- Front half of a twelve-channel pipette head. Heights are from the cones' ends, depths from the joint with the rear half.
- Rear half: 110.2 mm wide from 12.4 to 24.3 mm, then 113 mm, widening to 120 at 55 and on towards 123.5 at 94 mm, but cut off by an arched top: 93 mm high in the middle, where a notch for the spine breaks it, and 87.7 mm at the ends. A central hub, 13 mm across, starts at 79 mm. Holes for 1.8 × 8 mm screws (x, height): ±58.3, 84.3; ±16, 87; 0, 43.5. Pegs, 1.6 mm thick: ±45, 42.5.
- Twelve cylinders, 9 mm apart, 5.8 mm thick at 12.4 mm and 6 mm at 33 mm, end at 39 mm. Each may rise 2 mm, which takes 10 N, and must stop there. Piston stems are 2.8 mm thick.
- The pushbar works down to 47.5 mm; with the head off it could drop further. Spring clips on it reach 5.45 mm deep and must not slide off.
- Ejector: a spine 22.9 mm wide lands at 87.5 mm with up to 60 N. Its legs pass 8.7 mm deep; its bar encloses the foot at 7.1 mm.
- Steam at 121 °C, ethanol; 10,000 a year.

This shell closes the head and supplies the front half of the cylinders' guides and upper stops.

- **Outside:** 8.5 mm deep with 1.6 mm walls, so the ejector's legs pass with 0.2 mm to spare. The foot is only 6.8 mm deep, with 1.3 mm walls, to enter the bar. A notch 23.6 mm wide takes the spine, and its floor ends the ejector's stroke.
- **Two shelves, 1.2 mm thick:** at 33 mm, half-holes of 6.3 mm guide the cylinders. At 41 mm, half-holes of 3.4 mm pass the piston stems but stop the cylinders after 2 mm.
- **Ribs:** two end at 46.5 mm and catch the pushbar 1 mm below its working range. Four rails stand 0.3 mm in front of the outer clips and keep them on; the wall shuts in the middle one.
- **Screws:** the heads sink to seats 4.2 mm from the joint, which leaves 3.8 mm of thread in the rear half. Peg holes of 1.8 mm locate the shell first.

PP-GF30 bears steam and ethanol, and its glass keeps shrinkage low over the 99 mm row. The shell is injection moulded; all ribs face the joint, so it needs no slides.

The model, in FreeCAD:

```python
"""Front shell."""

from math import radians, tan
import FreeCAD as App
import Part
from FreeCAD import Vector

DRAFT = 0.6
SLOPE = tan(radians(DRAFT))
CHANNELS, PITCH = 12, 9  # pitch 9 of a 96-well plate
CHANNEL_X = [(k - (CHANNELS - 1) / 2) * PITCH for k in range(CHANNELS)]
RETRACT = 2
GUIDE_Z = 33
CYLINDER_L = 39
LANDING_Z = 46.5  # ribs that stop the pushbar while the head is off
PUSHBAR_BACK = 5.5
HEAD_T, SHELL_WALL = 17, 1.6
HEAD_ROWS = [(24.3, 113), (55, 120), (94, 123.5)]  # height, width
HEAD_TOP, HEAD_CORNER, HEAD_BEVEL = 93, 87.5, 3.2
FOOT_Z, FOOT_L, FOOT_T = 12.4, 110.2, 13.6
NOTCH_Z, NOTCH_W = 87.5, 23.6
SCREWS = [(-58.3, 84.3), (-16, 87), (16, 87), (58.3, 84.3), (0, 43.5)]  # the last lies under the spine
SCREW_SEAT = 4.2
PEGS = [(-5 * PITCH, 42.5), (5 * PITCH, 42.5)]
NECK_Z = 79
HUB_D = 13
HUB_TOP = 100.5
Y = Vector(0, 1, 0)


def slot(length, thickness, z):
    """The outline of a slot along x at that height."""
    r = thickness / 2
    s = length / 2 - r
    return Part.Wire([
        Part.Arc(Vector(s, -r, z), Vector(s + r, 0, z), Vector(s, r, z)).toShape(),
        Part.LineSegment(Vector(s, r, z), Vector(-s, r, z)).toShape(),
        Part.Arc(Vector(-s, r, z), Vector(-s - r, 0, z), Vector(-s, -r, z)).toShape(),
        Part.LineSegment(Vector(-s, -r, z), Vector(s, -r, z)).toShape(),
    ])


def drafted_block(x, z, width, height, depth):
    """A block centred on (x, z) that widens from y = 0 to the depth."""
    outlines = []
    for y in (0, depth):
        a, b = width / 2 + y * SLOPE, height / 2 + y * SLOPE
        corners = [(-a, -b), (a, -b), (a, b), (-a, b), (-a, -b)]
        outlines.append(Part.makePolygon([Vector(x + u, y, z + v) for u, v in corners]))
    return Part.makeLoft(outlines, True, True)


def drafted_pin(x, y, z, radius, depth):
    """A round pin along y that widens over its depth."""
    return Part.makeCone(radius, radius + depth * SLOPE, depth, Vector(x, y, z), Y)


def head_form(inset=0):
    """The front half of the head, or of the room in it."""
    rows = [slot(width - 2 * inset, HEAD_T - 2 * inset, z + inset) for z, width in HEAD_ROWS]
    head = Part.makeLoft(rows, True, False, False, 8)
    foot = Part.Face(slot(FOOT_L - 1.6 * inset, FOOT_T - 1.6 * inset, FOOT_Z - 1))
    foot = foot.extrude(Vector(0, 0, HEAD_ROWS[0][0] - FOOT_Z + 1 + inset))
    head = head.fuse(foot).removeSplitter()

    outlines = []
    for y, bevel in ((0, 0), (HEAD_T / 2 + 0.5, HEAD_BEVEL)):
        low, corner = FOOT_Z + inset + y * SLOPE, HEAD_CORNER - inset - bevel / 2
        sides = Part.makePolygon([
            Vector(-63, y, corner), Vector(-63, y, low), Vector(63, y, low), Vector(63, y, corner),
        ])
        top = Part.Arc(
            Vector(63, y, corner), Vector(0, y, HEAD_TOP - inset - bevel), Vector(-63, y, corner)
        )
        outlines.append(Part.Wire(sides.Edges + [top.toShape()]))
    head = head.common(Part.makeLoft(outlines, True))

    # the spine sinks into this notch
    return head.cut(drafted_block(0, NOTCH_Z + 5, NOTCH_W + 2 * inset, 10 + 2 * inset, 10))


def shell():
    """What both shells share."""
    stop_z = CYLINDER_L + RETRACT
    depth = HEAD_T / 2
    # shelves that guide and stop the cylinders, landings for the pushbar, bosses
    ribs = [drafted_block(0, z + 0.6, 130, 1.2, depth) for z in (GUIDE_Z, stop_z)]
    for k in (-2, 2):
        ribs.append(drafted_block(
            k * PITCH, (stop_z + 0.6 + LANDING_Z) / 2, 1.2, LANDING_Z - stop_z - 0.6, depth
        ))
    ribs += [drafted_pin(x, 0, z, 2.7, depth) for x, z in SCREWS]
    ribs += [drafted_pin(x, 0, z, 1.7, depth) for x, z in PEGS]
    for k in (-5, -3, 3, 5):  # rails for the pushbar
        ribs.append(Part.makeBox(1, 2, 50, Vector(k * PITCH - 0.5, PUSHBAR_BACK + 0.25, stop_z + 0.6)))
    inside = ribs[0].multiFuse(ribs[1:]).removeSplitter()
    inside = inside.common(head_form(SHELL_WALL / 2))
    wall = head_form().cut(head_form(SHELL_WALL))
    body = wall.fuse(inside).removeSplitter()

    holes = []
    for d, z in ((6.1, FOOT_Z), (6.3, GUIDE_Z), (3.4, stop_z)):
        holes += [Part.makeCylinder(d / 2, 2.5, Vector(x, 0, z - 0.5)) for x in CHANNEL_X]
    return body.cut(holes)


cuts = [Part.makeCylinder(HUB_D / 2 + 0.05, HUB_TOP - NECK_Z, Vector(0, 0, NECK_Z))]
for x, z in SCREWS:
    cuts.append(Part.makeCylinder(1.1, SCREW_SEAT, Vector(x, 0, z), Y))
    cuts.append(drafted_pin(x, SCREW_SEAT, z, 1.8, 5))
for x, z in PEGS:
    cuts.append(Part.makeCylinder(0.9, 3, Vector(x, 0, z), Y))

result = shell().cut(cuts)
Part.show(result)
```
